This is the C-shaped body of a hand-tightened lamp clamp. Measure x along the screw's axis from the moving jaw's end of the nut, and y from that axis toward the back.

- Screw: Tr 14 x 3, right hand, with at least 25 mm engaged whenever work is gripped. Its full thread starts 147 mm behind the pad's face, and the pad must reach the fixed jaw.
- Pad: 15 mm across at the back with a 0.5 mm chamfer. It stops against the frame at full opening.
- Work: up to 101.6 mm thick, gripped 45 mm in from its edge.
- Two mild steel lamp pins, 15.8 mm across with 9.9 x 4.5 mm spigots, fixed for good. Feet at (58.5, 92.5), square to x, and at (137, 78), leaning 47° toward +x.

Jaw force is 5.07 kN, and 10.2 kN from a strong hand must leave no bend. Each pin's foot takes 25 N m. Used outdoors; 0.85 kg at most; 2,000 a year.

The jaw force bends the back of the C and peaks at the throat's corners. I estimate 335 MPa there at 5.07 kN, so about 675 MPa at 10.2 kN. That calls for heat-treated steel that still welds: 23MnB4, drop forged, quenched and tempered after the pins are on.

Most of the metal goes to the edges: a 19 mm inner flange and a 13 mm outer bead joined by a 5 mm web, with solid corners. The throat is 57.5 mm deep, so its corner radii stay clear of work gripped 45 mm in.

The dies part on the mid-plane, with 5° of draft or more. The anvil face, boss ends and pin seats are milled. The anvil stands at x = 116.5 and the boss is 30 mm long, 146.5 mm in all, so the screw's full thread just reaches through at closing. The boss is tapped directly, and a 15.5 mm countersink receives the pad's chamfer.

Each pin gets a flat 24 mm seat for a 4 mm weld all round, and a 10 mm hole, 5 mm deep, for its spigot.

CAD program (CadQuery, mm):

```python
"""Frame."""

import math

import cadquery as cq

THREAD_D = 14
PITCH = 3
DRAFT, EDGE_R, BLEND_R = 5, 4.5, 2
BODY_T, WEB_T = 13, 5
STOCK = 2.5  # on each milled face, at the parting
HEEL, SHOULDER, CROWN, KNEE, BACK, TOE = (-28, 0), (-32.5, 87), (54, 92), (136, 87), (148.5, 43), (127.5, -15)
SHOULDER_R, KNEE_R, TOE_R = 35, 38, 6
THROAT, THROAT_HEAD_R, THROAT_END_R = 57.5, 9, 11  # depth from the screw's axis, and corner radii
THROAT_FOOT, THROAT_HEAD, THROAT_END = -6, -0.5, 118  # x of the leaning boss arm at both ends, and of the anvil arm
FLANGE_W, FLANGE_T, FLANGE_SLOPE, FLANGE_R = 19, 7, 10, 1.5
PANEL_SLOPE, PANEL_LIP_R, PANEL_FLOOR_R = 20, 2.5, 3
SPINE_PANEL = [(-2.5, 83), (-2.5, 60), (120.5, 60), (120.5, 81.5), (54, 85.5)]  # four corners and a bulge
ANVIL_PANEL = [(140.5, 58.5), (120.5, 58.5), (120.5, 1), (131.5, 1), (141, 30)]
BOSS_PANEL = [(-21.5, 7), (-6, 7), (-3, 59.5), (-24, 59.5)]
SPINE_PANEL_R, ARM_PANEL_R, PANEL_TIP_R = 11, 9.5, 4
BOSS_D, BOSS_L, BOSS_NOSE_D, BOSS_NOSE_L = 25, 30, 21, 16
MOUTH_D = 18  # the countersink clears the screw's run-out when the frame springs on thin work
STOP_D = 15.5  # the countersink on the jaw's side, where the pad seats at full opening
ANVIL_X, ANVIL_Y, ANVIL_L, ANVIL_W, ANVIL_R = 116.5, -2, 32, 27, 3
ANVIL_BEVEL = (2.5, 3.8)  # its back thins toward the edges
UPRIGHT_AT, ANGLED_AT, PIN_ANGLE = (58.5, 92.5), (137, 78), 47
SEATS = [cq.Location((*UPRIGHT_AT, 0), (-90, 0, 0)), cq.Location((*ANGLED_AT, 0), (-90, 0, -PIN_ANGLE))]
JAW_FACES = [
    cq.Location((-BOSS_L, 0, 0), (-90, 0, 90)),
    cq.Location((0, 0, 0), (-90, 0, -90)),
    cq.Location((ANVIL_X, ANVIL_Y, 0), (-90, 0, 90)),
]
PIN_D = 15.8
WELD_LEG = 4  # the bead itself is not drawn
SEAT_D, SEAT_R = round(PIN_D + 2 * WELD_LEG), 6  # the spine swells to give the whole bead a land
PILOT_D, PILOT_DEPTH = 10, 5


def rounded(profile, corners, radii):
    """The closed wire with a fillet at each of the corners."""
    face = cq.Face.makeFromWires(profile)
    for corner, radius in zip(corners, radii):
        vertex = min(face.Vertices(), key=lambda v: (v.Center() - cq.Vector(*corner)).Length)
        face = face.fillet2D(radius, [vertex])
    return face.outerWire()


def unit(v):
    return v / abs(v)


def inset(profile, distance, z=0):
    """The profile at height z, moved inward, with concentric arcs and sharp corners."""
    # Start, middle and end of each edge, as complex numbers, in order round the profile
    spans = [[complex(*edge.positionAt(d).toTuple()[:2]) for d in (0, 0.5, 1)] for edge in profile.Edges()]
    path = [spans.pop()]
    while spans:
        end = path[-1][2]
        span = min(spans, key=lambda s: min(abs(s[0] - end), abs(s[2] - end)))
        spans.remove(span)
        path.append(span if abs(span[0] - end) < abs(span[2] - end) else span[::-1])
    area = sum((a.conjugate() * m + m.conjugate() * b).imag for a, m, b in path)
    inward = 1j * math.copysign(1, area) * distance  # times the heading

    corners = []
    for (a0, m0, b0), (a, m, b) in zip(path[-1:] + path, path):
        arriving, leaving = unit((b0 - m0) ** 2 / (b0 - a0)), unit((m - a) ** 2 / (b - a))
        corners.append(a + inward * (arriving + leaving) / (1 + (arriving.conjugate() * leaving).real))

    wire = cq.Workplane(origin=(0, 0, z)).moveTo(corners[0].real, corners[0].imag)
    for (a, m, b), corner in zip(path, corners[1:] + corners[:1]):
        if abs(a + b - 2 * m) < 1e-6:
            wire = wire.lineTo(corner.real, corner.imag)
        else:
            middle = m + inward * unit(b - a)
            wire = wire.threePointArc((middle.real, middle.imag), (corner.real, corner.imag))
    return wire.close().val()


def drafted(profile, z0, z1, angle=DRAFT):
    """A slab with the profile's outline at z0 that narrows toward z1."""
    narrowing = abs(z1 - z0) * math.tan(math.radians(angle))
    return cq.Solid.makeLoft([inset(profile, 0, z0), inset(profile, narrowing, z1)], True)


def placed(part, places):
    """A copy of the part at each place."""
    return cq.Compound.makeCompound([part.val().moved(place) for place in places])


def edges_at(body, z):
    return body.edges().filter(lambda e: abs(e.Center().z - z) < 0.001)


def creases(body, feature):
    """Adds the feature and selects where it meets the rest, above the parting."""
    old = cq.Compound.makeCompound(body.edges().vals() + feature.Edges())

    def is_crease(edge):
        middle = edge.positionAt(0.5)
        return middle.z > 0.1 and old.distance(cq.Vertex.makeVertex(*middle.toTuple())) > 0.001

    return body.union(feature).edges().filter(is_crease)


machined = True

outline = rounded(
    cq.Workplane()
    .polyline([TOE, (THROAT_END / 2, TOE[1]), (THROAT_END / 2, 0), HEEL, SHOULDER])
    .threePointArc(CROWN, KNEE)
    .threePointArc(BACK, TOE)
    .close()
    .val(),
    [SHOULDER, KNEE, TOE],
    [SHOULDER_R, KNEE_R, TOE_R],
)
throat = rounded(
    cq.Wire.makePolygon(
        [(THROAT_FOOT, -ANVIL_L, 0), (THROAT_END, -ANVIL_L, 0), (THROAT_END, THROAT, 0), (THROAT_HEAD, THROAT, 0)],
        close=True,
    ),
    [(THROAT_HEAD, THROAT), (THROAT_END, THROAT)],
    [THROAT_HEAD_R, THROAT_END_R],
)
flange = inset(throat, -FLANGE_T)
anvil_foot = ANVIL_Y - ANVIL_L / 2
beyond_arms = cq.Wire.makePolygon(
    [
        (-THROAT_END / 2, 0, 0),
        (THROAT_END / 2, 0, 0),
        (THROAT_END / 2, anvil_foot, 0),
        (1.5 * THROAT_END, anvil_foot, 0),
        (1.5 * THROAT_END, -2 * ANVIL_L, 0),
        (-THROAT_END / 2, -2 * ANVIL_L, 0),
    ],
    close=True,
)
spine_panel, anvil_panel = [
    cq.Workplane().polyline(corners).threePointArc(bulge, corners[0]).close().val()
    for *corners, bulge in (SPINE_PANEL, ANVIL_PANEL)
]
boss_panel = cq.Wire.makePolygon([(x, y, 0) for x, y in BOSS_PANEL], close=True)
panels = [
    rounded(spine_panel, SPINE_PANEL[:4], [SPINE_PANEL_R] * 4),
    rounded(anvil_panel, ANVIL_PANEL[:4], [ARM_PANEL_R] * 2 + [PANEL_TIP_R] * 2),
    rounded(boss_panel, BOSS_PANEL, [PANEL_TIP_R] * 2 + [ARM_PANEL_R] * 2),
]

slope = math.radians(FLANGE_SLOPE)
anvil_back = THROAT_END + FLANGE_T
anvil_top_x = anvil_back - ANVIL_W / 2 * math.tan(slope)
anvil = (
    cq.Workplane("XZ")
    .polyline(
        [
            (ANVIL_X - STOCK, 0),
            (anvil_back, 0),
            (anvil_top_x + ANVIL_BEVEL[1] * math.sin(slope), ANVIL_W / 2 - ANVIL_BEVEL[1] * math.cos(slope)),
            (anvil_top_x - ANVIL_BEVEL[0], ANVIL_W / 2),
            (ANVIL_X - STOCK, ANVIL_W / 2),
        ]
    )
    .close()
    .extrude(ANVIL_L, both=True)
    .intersect(drafted(cq.Workplane().center(ANVIL_X, ANVIL_Y).rect(2 * ANVIL_L, ANVIL_L).val(), 0, ANVIL_W / 2))
    .faces(">Z")
    .edges("|X")
    .fillet(ANVIL_R)
)
seat = (
    cq.Workplane("XZ")
    .moveTo(0, -SEAT_R)
    .lineTo(SEAT_D / 2 - SEAT_R, -SEAT_R)
    .tangentArcPoint((SEAT_D / 2, 0), relative=False)
    .lineTo(SEAT_D / 2, STOCK)
    .lineTo(0, STOCK)
    .close()
    .revolve(180, (0, 0, 0), (0, -1, 0))
)

# Body with its round outer bead and three sunk panels
frame = cq.Workplane(obj=drafted(outline, 0, BODY_T / 2)).faces(">Z").edges().fillet(EDGE_R)
for panel in panels:
    frame = frame.cut(drafted(panel, BODY_T / 2, WEB_T / 2, PANEL_SLOPE))
lips = [edge for wire in frame.faces(">Z").val().innerWires() for edge in wire.Edges()]
frame = frame.newObject(lips).fillet(PANEL_LIP_R)
frame = edges_at(frame, WEB_T / 2).fillet(PANEL_FLOOR_R)

# Inner flange round the throat, ending in the anvil
frame = creases(frame, drafted(flange, 0, FLANGE_W / 2, FLANGE_SLOPE)).fillet(BLEND_R)
for opening in throat, beyond_arms:
    frame = frame.cut(drafted(opening, 0, FLANGE_W, -DRAFT))
frame = edges_at(frame, FLANGE_W / 2).filter(lambda e: e.Length() > FLANGE_T).fillet(FLANGE_R)
frame = frame.union(anvil)

# A seat for each pin
frame = creases(frame, placed(seat, SEATS)).fillet(BLEND_R)

# Boss, narrowing toward the jaw and blended into its arm
barrel = (
    cq.Workplane()
    .moveTo(STOCK, 0)
    .lineTo(-BOSS_L - STOCK, 0)
    .lineTo(-BOSS_L - STOCK, -BOSS_D / 2)
    .lineTo(-BOSS_NOSE_L, -BOSS_D / 2)
    .tangentArcPoint((STOCK, -BOSS_NOSE_D / 2), relative=False)
    .close()
    .revolve(180, (0, 0, 0), (-1, 0, 0))
)
frame = creases(frame, barrel.val()).fillet(BLEND_R)

# Seats, boss ends and anvil are milled flat; on the forging their stock has draft
stock = cq.Location() if machined else cq.Location((0, 0, STOCK), (DRAFT, 0, 0))
milled = cq.Workplane().box(ANVIL_L + STOCK, ANVIL_W + STOCK, 2 * STOCK, centered=(True, True, False))
frame = frame.cut(placed(milled, [face * stock for face in SEATS + JAW_FACES]))
frame = frame.mirror("XY", union=True)  # the back is like the front
if machined:
    pilot = cq.Workplane().circle(PILOT_D / 2).extrude(-PILOT_DEPTH)
    frame = frame.cut(placed(pilot, SEATS))
    # The boss itself is tapped Tr 14 x 3
    frame = (
        frame.copyWorkplane(cq.Workplane("ZY", origin=(-BOSS_L, 0, 0)))
        .cskHole(THREAD_D, MOUTH_D, 90, BOSS_L)
        .copyWorkplane(cq.Workplane("YZ"))
        .cskHole(THREAD_D, STOP_D, 90, PITCH)
    )

result = frame
```
